Frame inside the palm of a powered hand prosthesis, 150 a year. Datum: wrist axis, z toward the fingers, y toward the back, mm.

- Wrist plate: top at z 5.3, within a rim of 26 inner radius that rises to z 11, M3 threads at x ±16, y −2 and 8.
- Four finger units, knuckles at y −5; x, z, tilt: −19.6, 102.5, 1.5°; 0.2, 102, 3.5°; 20, 99.5, 6.5°; 39.6, 96, 11°. Tongues 12.4 wide, front at y −7, end 26 below the knuckle, M3 thread 20 below.
- 12 mm motors lie 12.1 behind the knuckles.
- Thumb bracket: on y −10.3, M3 at x −7.5, z 28 and 48; at x −18, M5 plunger z 34.5, 4 mm sensor z 40.3.
- Covers: M2.5 screws pass at (x, z) −10.8, 77; 26.6, 77; 18, 19; one threads in at −18, 19.
- Circuit board: face at y 14.3, M2 at (x, z) −11.2, 68.5; 25.3, 68.5; 6.2, 56.3.
- The thumb's cable crosses from front to back.
- Loads: 500 N toward the wrist; 350 N away from it, 25 in front.

The 350 N pull bends the frame, so I start there. A plate between y −10.3 and −5.8 is 4.5 mm thick. Beside the cable window about 24 mm of metal is left, and 350 × 25 / (24 × 4.5² / 6) gives 108 MPa, well inside what 6061-T6 bears.

Each finger tongue sits in a pocket 1.2 mm deep, milled at the finger's own tilt. The pocket sets the angle and stops the finger from twisting on its single screw. The index's and the little finger's pockets run out at the plate's edge; there the inner wall alone does this, as it reaches past the screw both ways. The screw's head is sunk into the 3.3 mm left in front.

The board must stand behind the motors, so its posts are 20 mm tall and only 4.4 mm wide, to pass between them. Two feet 5.5 mm thick take the wrist screws.

Milling from both sides suits 150 a year. Posts, feet, pockets and outline come from the back; a jig guides the drill for the feet. Three slots lighten the plate.

The part in build123d (millimetres):

```python
"""Chassis."""

import math
from build123d import *

KNUCKLES = ((-19.6, 102.5, 1.5), (0.2, 102, 3.5), (20, 99.5, 6.5), (39.6, 96, 11))  # x, z, fan
KNUCKLE_Y = -5
HOUSING_W = 12.4
TONGUE_Y, TONGUE_Z, TONGUE_SCREW_Z = (-2, 3), -26, -20
SWING_AXIS = (-18, -19.6)
THUMB_Z = 38
PLUNGER_Z = THUMB_Z - 3.5
SENSOR_Z = THUMB_Z + 2.3
BRACKET_SCREWS = ((-7.5, THUMB_Z - 10), (-7.5, THUMB_Z + 10))
CHASSIS_Y, CHASSIS_TOP, FOOT_H = (-10.3, -5.8), -10.5, 5.5
SEAT = (HOUSING_W + 0.06, TONGUE_Z - 2.5, -6, 2.2)  # of a finger's tongue: width, its two ends, corner radius
FOOT_SCREWS = [(x, y) for x in (-16, 16) for y in (-2, 8)]
COVER_SCREWS = ((-10.8, 77), (26.6, 77), (18, 19), (-18, 19))
BOARD_AT = (6, 14.3, 57.5)
BOARD_POSTS, TIE_POST = ((-11.2, 68.5), (25.3, 68.5), (6.2, 56.3)), (1, 21.5)
NECK_Z = (0.3, 5.3)


def rounded(corners):
    """A polygon through corners (x, y, radius)."""
    face = Face(Wire.make_polygon([(x, y, 0) for x, y, _ in corners]))
    for x, y, radius in corners:
        if radius:
            face = face.fillet_2d(radius, [face.vertices().sort_by_distance((x, y, 0))[0]])
    return face if face.normal_at().Z > 0 else -face


def turned(profile, at=(0, 0, 0), way=(0, 0, 1)):
    """The solid of a profile (radius, depth) about an axis."""
    face = Face(Wire.make_polygon([(r, 0, z) for r, z in profile]))
    return Solid.revolve(face, 360, Axis.Z).moved(Plane(at, z_dir=way).location)


def bore(at, way, *steps, sink=0, point=180):
    """Cuts a hole in steps (diameter, depth) from its mouth, with a 90 degree countersink and the angle of the drill's point."""
    first = steps[0][0]
    profile, depth = [(0, 0)] + ([(sink / 2, 0)] if sink else []), max(sink - first, 0) / 2
    for d, end in steps:
        profile, depth = profile + [(d / 2, depth), (d / 2, end)], end
    add(turned(profile + [(0, depth + steps[-1][0] / 2 * math.tan(math.radians(90 - point / 2)))], at, way), mode=Mode.SUBTRACT)


KNUCKLE_PLACES = [Pos(x, KNUCKLE_Y, z) * Rot(0, fan, 0) for x, z, fan in KNUCKLES]

front, back = CHASSIS_Y
floor = NECK_Z[1]
tops = [(place * Pos(0, 0, CHASSIS_TOP)).position for place in KNUCKLE_PLACES]
with BuildPart() as chassis:
    with BuildSketch(Plane.XZ.offset(-back)):
        add(rounded([(-20, floor, 0), (20, floor, 0), (20, 12.5, 3.2), (29.5, 20, 8), (42.3, tops[3].Z - 1, 1),
                     (tops[2].X, tops[2].Z, 0), (tops[1].X, tops[1].Z, 0), (-24.5, tops[0].Z, 1), (-24.5, 17, 3), (-20, 12.5, 3.2)]))
        add(rounded([(-2, 24.5, 3.5), (23, 24.5, 3.5), (29.5, 49, 3.5), (-2, 49, 3.5)]), mode=Mode.SUBTRACT)  # the thumb's lead passes here
        with Locations((-17.5, 58), (-2.3, 61), (15.6, 61)):
            SlotOverall(16, 7, rotation=90, mode=Mode.SUBTRACT)
    extrude(amount=back - front)
    with BuildSketch(Plane.XZ.offset(-back)):  # feet, and posts for the board and the thumb's lead
        with Locations(*[(side * 14.5, floor + FOOT_H / 2) for side in (-1, 1)]):
            Rectangle(11, FOOT_H)
        with Locations(*BOARD_POSTS, TIE_POST):
            SlotOverall(5.4, 4.4, rotation=90)
    extrude(amount=back - BOARD_AT[1])
    for place in KNUCKLE_PLACES:  # a seat for each finger's tongue
        with BuildSketch(Plane(place * Plane.XZ.offset(-TONGUE_Y[0]).location)):
            with Locations((0, (SEAT[1] + SEAT[2]) / 2)):
                RectangleRounded(SEAT[0], SEAT[2] - SEAT[1], SEAT[3])
        extrude(amount=-3, mode=Mode.SUBTRACT)
        at = (place * Pos(0, front - KNUCKLE_Y, TONGUE_SCREW_Z)).position
        bore(at, (0, 1, 0), (3.2, 5), sink=6.72)
    for x, z in BOARD_POSTS:
        bore((x, BOARD_AT[1], z), (0, -1, 0), (2, 4.6), (1.6, 5.8), point=140)
    for x, y in FOOT_SCREWS:
        bore((x, y, floor), (0, 0, 1), (3.2, FOOT_H))
    holes = [*((at, 2.8) for at in COVER_SCREWS[:3]), (COVER_SCREWS[3], 2.5), *((at, 3) for at in BRACKET_SCREWS),
             ((SWING_AXIS[0], PLUNGER_Z), 5), ((SWING_AXIS[0], SENSOR_Z), 4.1)]
    for (x, z), d in holes:
        bore((x, front, z), (0, 1, 0), (d, back - front))

result = chassis.part
```
